- Closes a side brush's gearbox in a robot vacuum, carries its motor, and guides the upper ends of a shaft and a pin.
- Datum: brush axis; z = 0 at the seam, + up.
- Case opening: inner radii 15, 15 and 12.1 about x = 0, 16.5 and 33. Flange radii are 16.5, 16.5 and 13.6, with ears 7 wide at (22, ±19.6) and (-20.4, 0) for 2.9 mm screws.
- Acetal shaft at x = 0: journal about 3.5 across, ending at z = 0.4; a gate scar stands in the middle of its end.
- Steel pin at x = 16.5: 2 mm, ending at z = 0.5.
- The gear on that pin is 28.7 across, its top at z = -2.7.
- Motor above, at x = 33: 24.4 across, 29 g, locating boss 6.4 x 1.6, two M2 holes at y = ±8.5; M2 x 4 screws from below.
- Stall torque: 6 mN m at the motor, 0.15 N m at the brush.
- Dust must stay out.
- 100,000 a year.

Two shaft ends and a motor have to line up, so one moulding locates all three. Nylon makes a plain bearing for the acetal journal, and no bush is needed.

The plate is 1.8 mm thick. That takes the motor's boss in a 6.5 mm hole and leaves the M2 x 4 screws 2.2 mm of thread in the motor.

A lip 1 mm wide and 1.3 mm deep enters the case with 0.15 mm of clearance. It centres the lid and gives dust a bend to pass.

The bosses for journal and pin hang 2.4 and 2.5 mm into the case. The middle gear sweeps beneath both, so they stop 0.3 and 0.2 mm above it. Their bores run on 0.7 mm into the plate, which gives each end about 2.5 mm of support beyond the lead-in. A 2.5 mm hole above the journal lets the gate scar turn freely, while the ring round it limits the shaft's lift. Right through the plate, that hole would let dust in to the journal and the gears, so it ends at z = 1.3: that leaves room for a scar 0.6 mm high with the shaft lifted against the ring, and 0.5 mm of plate to keep the dust out.

The part in CadQuery (millimetres):

```python
"""Brush lid. The brush axis is x = y = 0; the seam with the case lies at z = 29 (BRUSH_LID), + up."""

import math
import cadquery as cq

CLEAR = 3.2
LEAD = 0.3  # chamfer at the mouth of a bore
MODULE = 0.5
PINION = 10
WHEEL_1 = 56
CENTRES = MODULE * (PINION + WHEEL_1) / 2
PIN = 2
CASE_R = 16.5
MOTOR_HOLES = 17
BRUSH_LID = 29
BRUSH_EARS = [(22, 19.6), (22, -19.6), (-20.4, 0)]
SIDES = (1, -1)


def post(x, y, d, z0, z1):
    """A round post or bore, d across."""
    return cq.Workplane("XY", origin=(x, y, z0)).circle(d / 2).extrude(z1 - z0)


def bore(x, d, z0, z1):
    """A hole up from z0 to z1, d across, with a lead-in at its mouth, z0."""
    r = d / 2
    return (
        cq.Workplane("XZ", origin=(x, 0, 0))
        .polyline([(0, z0), (r + LEAD, z0), (r, z0 + LEAD), (r, z1), (0, z1)])
        .close()
        .revolve(360, (0, 0), (0, 1))
    )


def brush_case(z0, z1, less=0):
    first, second, third = (post(k * CENTRES, 0, 2 * (r - less), z0, z1) for k, r in enumerate((CASE_R, CASE_R, 13.6)))
    return first.union(second).union(third)


def brush_case_flange(z0, z1):
    flange = brush_case(z0, z1)
    for x, y in BRUSH_EARS:
        ear = (
            cq.Workplane("XY", origin=(x, y, z0))
            .transformed(rotate=(0, 0, math.degrees(math.atan2(-y, CENTRES - x))))
            .center(2.5, 0)
            .slot2D(5 + 7, 7)
            .extrude(z1 - z0)
        )
        flange = flange.union(ear)
    return flange


top = BRUSH_LID + 1.8
lid = (
    brush_case(BRUSH_LID - 1.3, BRUSH_LID, 1.65)
    .cut(brush_case(BRUSH_LID - 2, BRUSH_LID, 2.65))
    .union(brush_case_flange(BRUSH_LID, top))
    .union(post(0, 0, 6.4, 26.6, BRUSH_LID))
    .union(post(CENTRES, 0, 5, 26.5, BRUSH_LID))
)
lid = lid.cut(post(0, 0, 2.5, BRUSH_LID, BRUSH_LID + 1.3))  # room for the gate's scar on the journal's end, which bears on the ring round it; blind, to keep dust out
lid = lid.cut(bore(0, 3.65, 26.6, BRUSH_LID + 0.7)).cut(bore(CENTRES, PIN + 0.04, 26.5, BRUSH_LID + 0.7))
lid = lid.cut(cq.Workplane("XY").pushPoints(BRUSH_EARS).circle(CLEAR / 2).extrude(top))
lid = lid.cut(post(2 * CENTRES, 0, 6.5, 0, top))
lid = lid.cut(cq.Workplane("XY").pushPoints([(2 * CENTRES, s * MOTOR_HOLES / 2) for s in SIDES]).circle(2.2 / 2).extrude(top))

result = lid
```
